Make the motor's output shaft for a two-speed gear. Distances are aft from the body's rear face.

In front, a 5 mm bore pilot bearing sits from -5 to 0. A separate 18-tooth pinion with an 8 mm bore is pressed on at 4.5 to 10.5. Behind it, a sliding gear of 57.6 mm over its tips passes as far as 23.5, on an axis 35.2 mm away. On that same axis a 58-tooth gear, module 0.8 and 6 mm wide, arrives from the front and must mesh at 31.7 to 37.7. It may arrive tooth on tooth, with the motor free.

The motor's 8 mm shaft, flatted on one side, reaches forward to 34, and its pilot boss begins at 46. Torque is 0.45 N m, 0.7 N m at peak, at 3,000 rpm. Greased room. 120 a year.

The mating gear fixes the rear pinion: 2 × 35.2 / 0.8 - 58 = 30 teeth. At 25.6 mm over the tips it is large enough to cut straight on the shaft. The separate front pinion gets a ground 8.02 mm seat for its press fit.

Between the two, the shaft is 10 mm thick. The passing gear's tips come within 6.4 mm of the axis, which leaves 1.4 mm.

The teeth are pointed at 60° on their front face, where the sliding gear enters. A head-on tooth then turns shaft and motor aside.

At the rear, an 18 mm hub is reamed 8 mm for the motor shaft, 12 mm deep. An M4 set screw at 41.5 bears on the flat. The hub ends at 45.5, clear of the motor's boss. A 4.98 mm journal in front supports the far end.

I turn it from 42CrMo4 bar; the teeth are induction-hardened.

CAD program (build123d, mm):

```python
"""Pinion shaft, upended: z = 0 is the body's rear face, and UP is aft. Between the gears it is free, so the pointed teeth turn it and the motor into mesh."""

from dataclasses import dataclass
from functools import cache
from math import acos, cos, degrees, radians, sin, tan
from build123d import *

UP, DOWN, AHEAD, ASTERN = (0, 0, 1), (0, 0, -1), (1, 0, 0), (-1, 0, 0)
CHANGE_MODULE, CHANGE_W, LOW_TEETH, HIGH_TEETH = 0.8, 6, (18, 70), (30, 58)
POINT_ANGLE, POINT_DEPTH = 60, 2.3  # of the pointed tooth ends
SHIFT = 13
SHIFT_GROOVE = 8.2
LOW_AT = 4.5
HIGH_AT = LOW_AT + CHANGE_W + SHIFT_GROOVE
CLIP_AT = HIGH_AT + CHANGE_W + SHIFT
PINION_END, PINION_SCREW_AT = 45.5, 41.5
BACKLASH = 0.08  # times the module
COARSE = {2: 0.4, 2.5: 0.45, 3: 0.5, 4: 0.7, 5: 0.8, 6: 1, 8: 1.25}
DRILL_POINT = 140


@dataclass
class Holes:
    """A group of like holes: their mouths, the way in, diameter and depth."""

    name: str
    at: list
    way: tuple
    d: float
    depth: float
    tapped: float = 0  # length of thread
    pitch: float = 0  # if not coarse
    reamed: bool = False
    head: tuple = ()  # counterbore: diameter, depth
    sink: float = 0  # countersink's diameter
    through: bool = False
    point: float = DRILL_POINT

    @property
    def core(self):
        """Diameter of the drill."""
        return round(self.d - (self.pitch or COARSE[self.d]), 2) if self.tapped else round(self.d - 0.2, 1) if self.reamed else self.d

    @property
    def drilled(self):
        """Depth of the drill's full diameter."""
        return self.depth + (0.8 if self.reamed and not self.through else 0)

    def outline(self):
        sized = self.tapped or self.depth
        if self.head:
            mouth = [(self.head[0], 0), self.head, (self.d, self.head[1])]
        elif self.sink:
            mouth = [(self.sink, 0), (self.d, (self.sink - self.d) / 2)]
        else:
            mouth = [(self.d, 0)]
        core = [(self.core, sized), (self.core, self.drilled)] if self.drilled > sized else []
        point = 0 if self.through else self.core / 2 / tan(radians(self.point / 2))
        return list(dict.fromkeys([(0, 0), *mouth, (self.d, sized), *core, (0, self.drilled + point)]))


def corners(profile):
    """A turned profile's points (diameter, height, and a chamfer if there is one) as (radius, height)."""
    points = [Vector(p[0] / 2, p[1]) for p in profile]
    out = []
    for k, (given, p) in enumerate(zip(profile, points)):
        neighbours = (points[k - 1], points[(k + 1) % len(points)])
        out += [p + (q - p).normalized() * given[2] for q in neighbours] if len(given) > 2 else [p]
    return [(p.X, p.Y) for p in out]


def half_section(profile):
    with BuildSketch(Plane.XZ) as sketch:
        with BuildLine():
            Polyline(*corners(profile), close=True)
        make_face()
    return sketch.sketch


def turned(profile):
    with BuildPart() as part:
        revolve(half_section(profile), Axis.Z)
    return part.part


def drill(groups):
    """Cuts the holes in the piece being built."""
    for holes in groups:
        hole = turned(holes.outline())
        add([Plane(tuple(at), z_dir=holes.way).location * hole for at in holes.at], mode=Mode.SUBTRACT)


def polar(r, angle):
    return (r * cos(radians(angle)), r * sin(radians(angle)))


def tip_d(module, teeth):
    return module * (teeth + 2)


def root_d(module, teeth):
    return module * (teeth - 2.5)


@cache
def tooth_gaps(module, teeth):
    """The gaps of a 20 degree involute gear, one of whose teeth lies on x."""
    pitch_r = module * teeth / 2
    base_r, root_r, out_r = pitch_r * cos(radians(20)), root_d(module, teeth) / 2, pitch_r + 1.05 * module
    involute = lambda r: degrees(tan(acos(base_r / r)) - acos(base_r / r))
    half_gap = lambda r: (90 + degrees(BACKLASH)) / teeth - involute(pitch_r) + involute(max(r, base_r))
    start_r = max(base_r, root_r)
    flank = [start_r, (start_r + out_r) / 2, out_r]
    with BuildSketch() as gap:
        with BuildLine():
            for hand in (-1, 1):
                ThreePointArc(*[polar(r, hand * half_gap(r)) for r in flank])
                if start_r > root_r:
                    Line(polar(root_r, hand * half_gap(root_r)), polar(start_r, hand * half_gap(root_r)))
            Line(polar(root_r, -half_gap(root_r)), polar(root_r, half_gap(root_r)))
            Polyline(polar(out_r, -half_gap(out_r)), (out_r + module / 4, 0), polar(out_r, half_gap(out_r)))
        make_face()
    with BuildSketch() as gaps:
        with PolarLocations(0, teeth, 180 / teeth):
            add(gap.sketch)
    return gaps.sketch


def hob(module, teeth, start, width):
    """Cuts teeth in the blank being built."""
    extrude(Pos(0, 0, start) * tooth_gaps(module, teeth), width, dir=UP, mode=Mode.SUBTRACT)


def point_r(module, teeth):
    """The teeth are pointed from here outward, as far in as their mates reach."""
    return module * (teeth - 2) / 2


def point_teeth(module, teeth, face, way):
    """Points the teeth of the gear being built, by a V along each gap of the face that looks that way."""
    rise = POINT_DEPTH + 0.2
    half = rise * tan(radians(POINT_ANGLE / 2))
    with BuildPart(mode=Mode.PRIVATE) as vee:
        with BuildSketch(Plane.YZ) as side:
            Polygon((0, 0), (half, rise), (0, rise), align=None)
        revolve(side.sketch, Axis.Z, 180)
        with BuildSketch(Plane.YZ):
            Polygon((0, 0), (half, rise), (-half, rise), align=None)
        extrude(amount=3 * module)
    for first in (1, 3):
        with Locations(Plane((0, 0, face), AHEAD, way).offset(-POINT_DEPTH)):
            with PolarLocations(point_r(module, teeth), teeth // 2, first * 180 / teeth):
                add(vee.part, mode=Mode.SUBTRACT, clean=False)


LOW_TIPS, HIGH_TIPS = [[tip_d(CHANGE_MODULE, teeth) for teeth in pair] for pair in (LOW_TEETH, HIGH_TEETH)]
LOW_PINION_BORE = 8
PINION_SEAT = (LOW_PINION_BORE + 0.02, 0, LOW_AT + CHANGE_W)  # diameter, from, to
PINION_SHAFT = [
    (0, -5), (4.98, -5, 0.4), (4.98, 0), (*PINION_SEAT[:2], 0.4), PINION_SEAT[::2], (10, LOW_AT + CHANGE_W), (10, HIGH_AT + SHIFT),
    (HIGH_TIPS[0], HIGH_AT + SHIFT), (HIGH_TIPS[0], CLIP_AT), (18, CLIP_AT), (18, PINION_END, 0.5), (0, PINION_END),
]
PINION_SHAFT_HOLES = [Holes("motor shaft", [(0, 0, PINION_END)], DOWN, 8, 12, reamed=True), Holes("set screw", [(9, 0, PINION_SCREW_AT)], ASTERN, 4, 7, tapped=7, through=True)]

with BuildPart() as shaft:
    revolve(half_section(PINION_SHAFT), Axis.Z)
    hob(CHANGE_MODULE, HIGH_TEETH[0], HIGH_AT + SHIFT, CHANGE_W)
    point_teeth(CHANGE_MODULE, HIGH_TEETH[0], HIGH_AT + SHIFT, DOWN)
    drill(PINION_SHAFT_HOLES)

result = shaft.part
```
